A two-stage ejector draws air through two side windows until the vacuum outside its sleeve becomes deeper than the second stage can reach. From then on the windows have to shut by themselves. This part does that.

- It sits inside a round sleeve of 12 mm bore, in a room 13 mm long, over which the bore narrows to 11.76 mm. Measure from the end where it rests against a fixed plug.
- The windows lie opposite each other, 4.4 mm wide round the sleeve and from 4.55 to 10.05 mm along it.
- From 2.5 mm on, two ribs stand in the sleeve midway between the windows. They leave 8.4 mm free between them.
- The jet runs down the middle and needs a free passage. It comes out of a tube that stands 9 mm out of the plug, 6.8 mm thick at its foot and 6.4 mm at its tip.
- Pressure across a closed window: up to 0.6 bar. It should open at a very small difference.
- Oily compressed air; 1,500 a year.

Two tongues on one ring make both valves in a single piece, with no hinge or pin. NBR is soft, seals on a moulded wall and stands oil.

The ring fits the 12 mm bore and is 2.5 mm long. Beyond it only two tongues remain, 7 mm wide, which fit between the ribs, so the part can't turn off its windows. They overlap the windows by 1.3 mm at each side and run on to 11.5 mm, 1.45 mm past the far edge.

At 0.8 mm the wall bends inward easily when the sleeve draws. A shut tongue lies nearly 2 mm off the jet's tube, which leaves it room to open. When the pressure reverses, a tongue lies against the sleeve's curve; 0.6 bar over 24 mm² presses it with about 1.5 N, and the overlap carries that. Moulded in its curved shape, it rests shut. The tongues taper by 0.1 mm on the outside, to follow the sleeve's draft.

The model, in CadQuery:

```python
"""Flap."""

import cadquery as cq

SLEEVE_BORE = 12
FLAP_T = 0.8
FLAP_RING = 2.5
FLAP_L = 11.5
FLAP_W = 7

r = SLEEVE_BORE / 2
sides = (
    cq.Workplane("XY", origin=(0, 0, FLAP_RING))
    .pushPoints([(0, s * (FLAP_W / 2 + r)) for s in (-1, 1)])
    .box(3 * r, 2 * r, FLAP_L, centered=(True, True, False))
)
flap = (
    cq.Workplane("XZ")
    .polyline([(r - FLAP_T, 0), (r, 0), (r - 0.1, FLAP_L), (r - FLAP_T, FLAP_L)])
    .close()
    .revolve(360, (0, 0, 0), (0, 1, 0))
    .cut(sides)
)

result = flap
```
